The placing head hangs under a beam from this piece; 600 a year. Datum: centre of the four guide blocks above it, x along the beam, y across.

- Guide blocks at x ±50, y ±38, each with four M5 threads on 36 x 32 mm, reached only from below.
- Head: two upright plates below, 10 mm thick, centred at x ±87, with M5 threads at y −113, −91 and 123 and a 6 mm dowel at y 15.
- Ball nut bracket on top: four M6 threads on 44 x 26 mm, centred at y 106; its foot is 136 x 48 mm.
- Cable arm on top: four M5 screws on 56 x 22 mm, centred at y −107.
- An earth screw, M4.

The head weighs about 9 kg and is driven at up to 36 m/s² along x and 18 across. Every gram is accelerated too. The head must come off and return to its place.

At 36 m/s² the head pulls with about 320 N, and any sway shows at the nozzle. So this is one flat plate, milled from 15 mm 6061, 184 x 266 mm: as wide as the outer faces of the head's plates, and just long enough for the cable arm at one end and the nut bracket at the other.

The block screws go up from below in 10 mm counterbores, with 7 mm of plate left under their heads, so they do not stand in the head's way. The head's own screws go down from above, and it can be dropped without touching the guides. Two 6 mm dowels bring it back to its place, one in a reamed hole and one in a slot. A round hole leaves its pin about 0.01 mm, and pins 174 mm apart in two separate plates can easily stand 0.05 mm out, so the head would jam on two round holes. The slot, 6 mm wide in y and 6.4 mm long in x, gives its pin 0.2 mm each way along x. It is milled with the windows.

Three windows, one between the rails and two under the nut bracket, save 0.28 kg of 2.0. Holes are drilled, reamed and tapped in a jig.

The part in build123d (millimetres):

```python
"""Carriage. Here y = 0 lies 25 mm from the brief's datum, toward the nut bracket, and the face under the guide blocks is at z = 130."""

import math
from functools import cache
from typing import NamedTuple
from build123d import *

UP = (0, 0, 1)
DOWN = (0, 0, -1)
BACK = (0, 1, 0)
LEFT = (-1, 0, 0)
RIGHT = (1, 0, 0)
HERE = Location()
PITCH = {2.5: 0.45, 3: 0.5, 4: 0.7, 5: 0.8, 6: 1, 8: 1.25, 10: 1.5, 12: 1.75}  # ISO 261 coarse
CLEAR = {2.5: 2.9, 3: 3.4, 4: 4.5, 5: 5.5, 6: 6.6, 8: 9, 10: 11, 12: 13.5}  # ISO 273 medium
SINK = {3: 6.5, 4: 8, 5: 10, 6: 11, 8: 15, 10: 18}  # counterbores


def seat(at, way=UP):
    """A place on a face, with z out of the face."""
    return Plane(origin=at, x_dir=BACK if abs(way[0]) > 0.9 else RIGHT, z_dir=way).location


def square(a, b=None, at=(0, 0)):
    """The four corners of a hole pattern."""
    return [(at[0] + i * a / 2, at[1] + j * (a if b is None else b) / 2) for i in (-1, 1) for j in (-1, 1)]


def row(pitch, count):
    return [pitch * (k - (count - 1) / 2) for k in range(count)]


class Screws(NamedTuple):
    """Like screws that hold one piece: their seats give the holes in both pieces and the places of the screws."""

    kind: str
    d: float
    length: float
    grip: float
    seats: list

    def at(self, *frames):
        return self._replace(seats=[frame * place for frame in frames for place in self.seats])

    def inside(self, frame):
        return self.at(frame.inverse())


def screws(d, length, grip, way, points, kind="Cap"):
    return Screws(kind, d, length, grip, [seat(point, way) for point in points])


SIDE_TOP = 1140
GUIDES = {  # rail width, height, screw, grip; block top, gap, width, length, hole pitches, thread, depth
    25: (23, 22, 6, 13, 40, 5.5, 48, 84, 35, 35, 6, 8),
    20: (20, 17.5, 5, 9, 30, 4.6, 44, 77.5, 36, 32, 5, 6),
    9: (9, 6.5, 3, 3, 10, 2, 20, 29, 10, 15, 3, 3),
}
X_RAIL_Y = 38
X_BLOCK_X = 50
SADDLE_T = 20
RAIL_SEAT = 2  # each rail lies against the shoulder of a milled seat
Y_RAIL_Z = SIDE_TOP - RAIL_SEAT
SADDLE_Z = Y_RAIL_Z + GUIDES[25][4]
BEAM_Z = SADDLE_Z + SADDLE_T
BEAM_H = 140
BEAM_W = 120
BEAM_SOLE = 14
BEAM_LID = 8
BEAM_TOP = BEAM_Z + BEAM_H
X_RAIL_Z = BEAM_Z + RAIL_SEAT
BEAM_MID = (BEAM_Z + BEAM_SOLE + BEAM_TOP - BEAM_LID) / 2
AXIS_H = 46
NUT_PLATE = 20
ARM_POST_Y = -132
ARM_FOOT_T = 6
BOARD_Z, TIP, LIFT_STROKE, ROLLER_GAP = 920, 106, 15.5, 0.5
OVERTRAVEL = 1
APEX_Z, NOZZLE_Y = BOARD_Z - OVERTRAVEL + TIP + LIFT_STROKE - ROLLER_GAP, 25
CARRIAGE_T, CARRIAGE_Y = 15, (-156, 110)
HEAD_TOP = X_RAIL_Z - GUIDES[20][4] - CARRIAGE_T - APEX_Z
HEAD_X, CHEEK_T = 82, 10
X_NUT_AT = Plane((-NUT_PLATE / 2, BEAM_W / 2 + AXIS_H - NOZZLE_Y, BEAM_MID - APEX_Z), UP, LEFT).location
LUG_T = 0.8
X_BLOCKS = square(2 * X_BLOCK_X, 2 * X_RAIL_Y, (0, -NOZZLE_Y))
X_BLOCK_SCREWS = screws(5, 12, 7, DOWN, [(x, y, HEAD_TOP + CARRIAGE_T - 7) for at in X_BLOCKS for x, y in square(36, 32, at)])
X_NUT_PLATE_SCREWS = screws(6, 30, CARRIAGE_T, DOWN, [(x, y, HEAD_TOP) for x, y in square(44, 26, (0, X_NUT_AT.position.Y))])
X_ARM_SCREWS = screws(5, 16, ARM_FOOT_T, UP, [(x, y, HEAD_TOP + CARRIAGE_T + ARM_FOOT_T) for x, y in square(56, 22, (0, ARM_POST_Y))])
CARRIAGE_EARTH = Pos(-66, -136, HEAD_TOP + CARRIAGE_T) * Rot(0, 0, -90)
HEAD_SCREWS = screws(5, 25, CARRIAGE_T, UP, [(x, y, HEAD_TOP + CARRIAGE_T) for x in row(2 * HEAD_X + CHEEK_T, 2) for y in (-138, -116, 98)])
DOWEL_D = 6
DOWEL_SLOT = 6.4  # along x: takes up the error in the distance of the two dowels
HEAD_DOWELS = [Pos(x, -10, HEAD_TOP) for x in row(2 * HEAD_X + CHEEK_T, 2)]
EARTH_SCREW = screws(4, 10, LUG_T, UP, [(0, 0, LUG_T)], "Button")
CUT = Mode.SUBTRACT
STANDING = (Align.CENTER, Align.CENTER, Align.MIN)


def span(width, middle=0):
    return middle - width / 2, middle + width / 2


def post(d, z, places=(HERE,), mode=Mode.ADD):
    """A round boss or hole between two heights, at each place."""
    with Locations(*[(place if isinstance(place, Location) else Pos(*place)) * Pos(0, 0, min(z)) for place in places]):
        Cylinder(d / 2, abs(z[1] - z[0]), align=STANDING, mode=mode)


def course(corners, closed):
    """Lines and arcs through corners (u, v) or (u, v, radius)."""
    points, turns = [Vector(*corner[:2]) for corner in corners], []
    for k, (point, corner) in enumerate(zip(points, corners)):
        if len(corner) < 3:
            turns.append((point, None, point))
            continue
        before, after = (points[k - 1] - point).normalized(), (points[(k + 1) % len(points)] - point).normalized()
        half = math.radians(before.get_angle(after)) / 2
        reach, rise = corner[2] / math.tan(half), corner[2] / math.sin(half) - corner[2]
        turns.append((point + before * reach, point + (before + after).normalized() * rise, point + after * reach))
    edges = [Edge.make_three_point_arc(*turn) for turn in turns if turn[1] is not None]
    pairs = zip(turns, turns[1:] + turns[:closed])
    return edges + [Edge.make_line(a[2], b[0]) for a, b in pairs if (a[2] - b[0]).length > 1e-6]


def outline(corners):
    return Face(Wire(course(corners, True)))


def oblong(x, y, r=0):
    return [(u, v, r)[:3 if r else 2] for u, v in ((x[0], y[0]), (x[1], y[0]), (x[1], y[1]), (x[0], y[1]))]


def prism(plane, corners, depth, mode=Mode.ADD):
    """An outline on a plane, extruded between two levels along the plane's normal."""
    extrude(plane.offset(min(depth)) * outline(corners), amount=abs(depth[1] - depth[0]), dir=plane.z_dir, mode=mode)


def along_z(corners, z, mode=Mode.ADD):
    prism(Plane.XY, corners, z, mode)


def turned(profile, mode=Mode.ADD, places=(HERE,)):
    """A profile of (radius, height) revolved about z."""
    body = Solid.revolve(Plane.XZ * outline(profile), 360, Axis.Z)
    with Locations(*places):
        add(body, mode=mode)


def countersink(d):
    """The profile of an ISO 10642 head under z = 0."""
    return [(0, 0), (1.12 * d, 0), (0.5 * d, -0.62 * d), (0, -0.62 * d)]


def clearance(group, sunk=0):
    """The clearance holes of a group of screws; sunk: how far their counterbores rise above the seats."""
    post(CLEAR[group.d], (-group.grip, 0), group.seats, CUT)
    if sunk:
        post(SINK[group.d], (0, sunk), group.seats, CUT)
    if group.kind == "Countersunk":
        turned(countersink(group.d), CUT, group.seats)


def blind_thread(d, depth, places, pitches=3):
    """Tapped holes under z = 0, drilled so many pitches deeper."""
    core, floor = round(d - PITCH[d] + 0.01, 1) / 2, depth + pitches * PITCH[d]
    turned([(0, 0), (d / 2, 0), (d / 2, -depth), (core, -depth), (core, -floor), (0, -floor - core * math.tan(math.radians(31)))], CUT, places)


def tapped(group, through=0):
    """The threads of a group of screws: blind, or through a wall of the given thickness."""
    mouths = [place * Pos(0, 0, -group.grip) for place in group.seats]
    if through:
        post(group.d, (-through, 0), mouths, CUT)
    else:
        blind_thread(group.d, math.ceil(group.length - group.grip + 1.5 * PITCH[group.d]), mouths)


@cache
def make_carriage():
    with BuildPart() as part:
        z = (HEAD_TOP, HEAD_TOP + CARRIAGE_T)
        along_z(oblong(span(2 * (HEAD_X + CHEEK_T)), CARRIAGE_Y), z)
        along_z(oblong(span(130), span(26, -NOZZLE_Y), 9), z, CUT)
        for x in row(114, 2):
            along_z(oblong(span(36, x), (46, 98), 9), z, CUT)
        post(DOWEL_D, (0, CARRIAGE_T), HEAD_DOWELS[:1], CUT)
        x, y, _ = HEAD_DOWELS[1].position
        along_z(oblong(span(DOWEL_SLOT, x), span(DOWEL_D, y), DOWEL_D / 2), z, CUT)
        tapped(EARTH_SCREW.at(CARRIAGE_EARTH), CARRIAGE_T)
        clearance(X_BLOCK_SCREWS, CARRIAGE_T)
        clearance(HEAD_SCREWS)
        clearance(X_NUT_PLATE_SCREWS)
        tapped(X_ARM_SCREWS, CARRIAGE_T)
    return part.part


result = make_carriage()
```
